Between a swivel caster and the steel beam that rests on it, a pallet vehicle needs a seat, 400 a year. Measured from the caster's swivel axis, the caster's top plate is 100 across the vehicle by 85 along it, with M8 screws at (±40, ±30), while the beam above is 15.88 thick, runs lengthwise with its middle 3 mm inboard, and has a tab 40 long that reaches 7.5 below its edge. The caster pushes up with 2.4 kN, and as its wheels trail the swivel by 30 mm this force can act to either side of the beam.

When the caster's wheels trail outward, 2.4 kN acts 25 mm outside the beam's face and bends the seat with 60 N m. Beside the slot for the tab 49.6 mm of width remains. At 9.53 thick that has a modulus of 751 mm³, so it sees about 80 MPa. Half the thickness would see four times that, which is above yield, and leave too little thread.

The thickness also gives the M8 screws 1.2 diameters of thread in the plate itself, so no nuts are needed beside the beam.

At 104 x 90 it covers the caster's plate with a small margin. A slot of 16.3 x 40.4, 3 mm off centre, takes the beam's tab and fixes the seat's place before welding. It is S235, laser cut and tapped, with 8 mm corners.

CAD program (OpenSCAD, mm):

```openscad
// Rocker seat. Its origin is on the front caster's swivel axis.

$fn = 96;

PLATE_10 = 9.53;
PLATE_16 = 15.88;
SIDES = [1, -1];
TRACK = 560;
WHEEL_W = 50;
WHEEL_IN = (TRACK - WHEEL_W) / 2;
CASTER_X = 240;
CASTER_HOLES = [40, 30];
CARRIER_OUT = WHEEL_IN - 10;
ROCKER_X = CARRIER_OUT - PLATE_16 / 2;
ROCKER_SEAT = [104, 90];
SEAT_R = 8;
TAB = 40;
TAB_PLAY = 0.4;

function four(a, b) = [for (i = SIDES, j = SIDES) [i * a, j * b]];

// Round holes.
module holes(d, points) {
    for (p = points)
        translate(p)
            circle(d = d);
}

// Slots for tabs.
module slots(w, h, points) {
    for (p = points)
        translate(p)
            square([w + TAB_PLAY, h + TAB_PLAY], center = true);
}

module seat() {
    linear_extrude(PLATE_10)
        difference() {
            offset(r = SEAT_R)
                offset(delta = -SEAT_R)
                    square(ROCKER_SEAT, center = true);
            slots(PLATE_16, TAB, [[ROCKER_X - CASTER_X, 0]]);
            holes(8, four(CASTER_HOLES[0], CASTER_HOLES[1]));
        }
}

seat();
```
